At each end of its travel a sliding tray runs against a rubber-covered post. I need the post. Take the top of the bed plate as z = 0, with an M4 thread, 6 mm deep, on the post's axis.

The tray's bracket hits from the side, between z 6.5 and z 24.5. The drive pushes with up to 100 N, and the tray, about 3.8 kg, arrives at up to 100 mm/s. The rubber is a bought sleeve, 12 mm outside, 7.6 mm bore and 15 mm long, which must grip by itself. An M4 x 20 cap screw with a 4 mm head is available. The deck above is at z 26. Liquid drips into this space, and the post has to come off with one key. With two in each machine, that's 200 a year.

A turned tube clamped by one long screw does the job: the screw passes through it into the bed, so the post needs no thread of its own. Stainless 303 turns easily and stands the drips.

The outside is 8 mm, which stretches the rubber's 7.6 mm bore enough to grip. A length of 15 mm supports the whole sleeve, gives the bracket 8.5 mm of height to strike, and leaves 5 mm of the M4 x 20 in the bed. The screw's head ends at z 19, well under the deck.

The bore is 4.2 mm, close round the screw, so the post can't shift much when struck. If the drive's full 100 N acts at the very top, bending is 1,500 N mm / 46.4 mm³ = 32 MPa, which is low for this steel. Arriving at speed is harder on the post: the tray carries ½ × 3.8 kg × (0.1 m/s)² = 0.019 J, or 19 N mm, and the turning parts of its drive about as much again. If the rubber gives only 0.5 mm while the drive still pushes, the force peaks near 2 × (38 + 50) N mm / 0.5 mm = 352 N. At the very top that bends the post with 5,280 N mm / 46.4 mm³ = 114 MPa, still well below the 200 MPa or more at which 303 yields. Chamfers of 0.3 mm on the outer edges let the rubber slide on.

The part in FreeCAD (millimetres):

```python
"""Stop post."""

import FreeCAD as App
import Part
from FreeCAD import Vector

BUSH_EDGE = 0.3
STOP_POST_D = 8
STOP_POST_BORE = 4.2
STOP_POST = 15


def round_bar(d, z0, z1):
    return Part.makeCylinder(d / 2, abs(z1 - z0), Vector(0, 0, min(z0, z1)))


d = STOP_POST_D
bore = STOP_POST_BORE
length = STOP_POST

piece = round_bar(d, 0, length)
rims = [e for e in piece.Edges if isinstance(e.Curve, Part.Circle)]
piece = piece.makeChamfer(BUSH_EDGE, rims)
piece = piece.cut(round_bar(bore, 0, length))

result = piece
Part.show(result)
```
